A robot's forearm rolls on two 6805 bearings (25 x 37 x 7 mm) in a collar bored 37 mm. The outer ends of the pair are 60 mm apart. We need the piece between their outer rings, and it also has to keep the whole bearing set from sliding out of the collar.

For that, two M6 screws come in radially through the collar, midway between the bearings and 90° apart. Their tips stop 17 mm from the axis. The inner rings, 28.8 mm outside, turn with the forearm and must not be touched.

With the arm hanging down, the forearm and its load pull with 55 N along the axis, more with knocks. One piece.

Two 7 mm bearings in 60 mm leave 46 mm, and that is the ring's length. Turning it from 6061 bar makes both ends square in one set-up, which keeps the bearings parallel.

Outside it measures 36.9 mm, so it slides into the 37 mm bore. The 32 mm bore clears the turning inner rings by 1.6 mm all round and still bears on the outer rings.

Two 6.1 mm cross holes at mid-length take the screw tips. The tips enter 18.45 − 17 = 1.45 mm and stop 1 mm short of the ring's bore, so they can't reach the spindle. At 55 N the two tips press on about 17 mm², or 3 MPa, which leaves plenty for knocks.

The model, in FreeCAD:

```python
"""Bearing spacer."""

import math
import FreeCAD as App
import Part
from FreeCAD import Vector


def sin(degrees):
    return math.sin(math.radians(degrees))


def cos(degrees):
    return math.cos(math.radians(degrees))


def polar(radius, degrees, x=0.0, y=0.0):
    return x + radius * cos(degrees), y + radius * sin(degrees)


CHAMFER = 0.5
COLLAR_END = 210
ROLL_SEAT_U = 150
ROLL_BEARING = (25, 37, 7)
CARTRIDGE_SCREWS = (135, 225)


def drill_round(shape, d, radius, z, angles, depth):
    """Holes toward the Z axis."""
    tools = [Part.makeCylinder(d / 2, depth, Vector(*polar(radius, angle), z), -Vector(*polar(1, angle), 0))
             for angle in angles]
    return shape.cut(tools)


length = COLLAR_END - ROLL_SEAT_U - 2 * ROLL_BEARING[2]
base = Vector(0, 0, -length / 2)
ring = Part.makeCylinder((ROLL_BEARING[1] - 0.1) / 2, length, base)
ring = ring.cut(Part.makeCylinder(32 / 2, length, base))
rims = [e for e in ring.Edges if abs(abs(e.CenterOfMass.z) - length / 2) < 1e-6]
ring = ring.makeChamfer(CHAMFER, rims)
ring = drill_round(ring, 6.1, ROLL_BEARING[1] / 2, 0, CARTRIDGE_SCREWS, 3.5)

result = ring
Part.show(result)
```
